Please design the pin on which a robot's front axle beam rocks, 4 degrees each way, so that all wheels stay on the ground.

Measure from the outer face of the rear lug. Two steel lugs, each 10 mm thick, have outer faces 184.5 mm apart and 16.05 mm holes in line. Between them the beam's tube carries two bronze bushes, 16 mm bore and 20 mm long, whose middles lie 17.25 mm inboard of the middles of the lugs. The pin goes in from the rear, after the beam is in place.

A 4 mm keeper plate lies on the rear lug's outer face, on two M5 screws 15 mm to one side of the axis. It must stop the pin from turning and from creeping out, so the wear stays in the bushes.

Each bush passes up to 2 kN across the pin. Road dirt and water reach it. Thirty a year.

A pin that rocks in bronze needs a hard, smooth surface. Ground shaft stock of 16 mm h6 has both as bought, so the shop only cuts it, chamfers it and adds one slot. Plain shaft steel rusts in road water, and a rusty pin scores its bushes. So the stock is hardened stainless shafting, X46Cr13. It is a little softer than plain hardened shafting, but still far harder than bronze. It costs more, but thirty pins take only about 6 m of it a year.

It is 196 mm long: 184.5 mm through the lugs, a 10 mm head outside the rear one for the keeper, and a 1.5 mm chamfered tip that finds the far hole.

The slot in the head is 4.4 mm wide for the 4 mm keeper, and its flat floor lies 5 mm from the axis. The keeper's straight edge against that floor stops rotation; the slot's sides stop creep. The slot lies practically outside the lug, so it doesn't weaken the loaded length.

Bending between lug and bush is 2,000 N × 17.25 mm = 34.5 Nm. On a 16 mm section that is about 86 MPa, well within hardened steel.

CAD program (FreeCAD, mm):

```python
"""Roll shaft."""

import FreeCAD as App
import Part
from FreeCAD import Vector

PIN_D = 16  # hardened stainless shafting X46Cr13, h6 as bought
BUSH_FLANGE = 2
PIN_HEAD = 10
PIN_TIP = 1.5
PIN_FLAT = 5
PIN_SLOT = 4.4
SHIM_T = 2
END_PLAY = 0.25
KEEPER_T = 4
ROLL_TUBE_Y = 78
ROLL_LUG_T = 10
ROLL_SPAN = ROLL_TUBE_Y + BUSH_FLANGE + END_PLAY + SHIM_T

span = 2 * (ROLL_SPAN + ROLL_LUG_T)

r, end = PIN_D / 2, -span - PIN_TIP
tip = Part.makeCone(r - PIN_TIP, r, PIN_TIP, Vector(0, 0, end))
shank = Part.makeCylinder(r, span + PIN_HEAD - 1, Vector(0, 0, -span))
head = Part.makeCone(r, r - 1, 1, Vector(0, 0, PIN_HEAD - 1))
shaft = shank.multiFuse([tip, head]).removeSplitter()

slot = Part.makeBox(PIN_D - PIN_FLAT, PIN_D, PIN_SLOT, Vector(PIN_FLAT, -r, (KEEPER_T - PIN_SLOT) / 2))

result = shaft.cut(slot)
Part.show(result)
```
